Spilt drinks must not get into the robot round its top panel. A foam strip, 10 wide and 6 thick, closes the joint from below, and this part backs it.

The covers round the panel are 3 mm thick and leave an opening of 322 × 344 with 20 mm corners, centred on the tower. The strip follows its edge, from 4 mm inside to 6 mm outside, and should be squeezed to 4 mm against the covers' underside. A spacer ring hangs under the panel's rim, from 4.5 to 13.5 mm inside the opening's edge, and ends 6.85 mm below the skin.

The skin is crowned to radius 1,800 across and towards the front, and falls to the back on radius 480. The top unit is fitted before the covers. One per robot, 150 a year.

The strip lies partly under the panel and partly under the covers, so its backing has to bridge both. A closed ring runs from 13.5 mm inside the opening's edge, where it bonds to the full width of the spacer, to 7 mm outside it. That is 1 mm past the foam. It is wider than the opening, which works because the covers come on afterwards.

Its upper face lies 7 mm below the skin. Under a 3 mm cover that leaves the 4 mm that the foam needs, and 0.15 mm for adhesive at the spacer. The face has to follow the crown, since the top drops about 32 mm towards the rear edge and a flat ring would leave the seal open.

I form it from ABS over a crowned block, true the upper face and rout both edges. ABS bonds well to an ABS spacer. It is 3 mm thick, and one piece leaves no joint under the foam.

The part in FreeCAD (millimetres):

```python
"""Seal ledge, in its place on the robot: z = 0 is the ground, the skin's crest is at HEIGHT, and +y is the back."""

import math
import FreeCAD as App
import Part
from FreeCAD import Vector

WALL = 3
HEIGHT = 1254
TOP_R = 1800
TOP_REAR_R = 480  # the top falls to the back
CAP_W = 322
CAP_L = 344
CAP_R = 20
FRAME_TOP = 1190
SEAL_ROOM = 4
LEDGE_IN = 13.5
LEDGE_OUT = 7
LEDGE_T = 3
UP = Vector(0, 0, 1)
BACK = Vector(0, 1, 0)


def prism(width, length, radius, z0, z1):
    """An upright block with rounded corners, centred on the z axis."""
    box = Part.makeBox(width, length, z1 - z0, Vector(-width / 2, -length / 2, z0))
    corners = [e for e in box.Edges if abs(e.tangentAt(e.FirstParameter).dot(UP)) > 0.99]
    return box.makeFillet(radius, corners)


def sky(inset):
    """All that lies above the crowned top."""
    centre = Vector(0, 0, HEIGHT - TOP_R)

    def crown(y, r):
        return Vector(0, y, HEIGHT - r + math.sqrt((r - inset) ** 2 - y * y))

    a, crest, b = crown(-260, TOP_R), crown(0, TOP_R), crown(260, TOP_REAR_R)
    front = Part.Arc(a, crown(-130, TOP_R), crest).toShape()
    rear = Part.Arc(crest, crown(130, TOP_REAR_R), b).toShape()
    rest = Part.makePolygon([b, Vector(0, b.y, HEIGHT + 100), Vector(0, a.y, HEIGHT + 100), a])
    profile = Part.Face(Part.Wire([front, rear] + rest.Edges))
    return profile.revolve(centre, BACK, 24).rotated(centre, BACK, -12)


def top_layer(body, outer, inner):
    """A piece of the crowned top, between two depths under the skin."""
    return body.common(sky(inner)).cut(sky(outer))


def opening_band(inside, outside):
    """A band along the edge of the opening in the top."""
    z0, z1 = FRAME_TOP - 20, HEIGHT + 10
    outline = prism(CAP_W + 2 * outside, CAP_L + 2 * outside, CAP_R + outside, z0, z1)
    opening = prism(CAP_W - 2 * inside, CAP_L - 2 * inside, CAP_R - inside, z0, z1)
    return outline.cut(opening)


LEDGE_BAND, LEDGE_DEPTHS = (LEDGE_IN, LEDGE_OUT), (WALL + SEAL_ROOM, WALL + SEAL_ROOM + LEDGE_T)

ledge = top_layer(opening_band(*LEDGE_BAND), *LEDGE_DEPTHS)

result = ledge
Part.show(result)
```
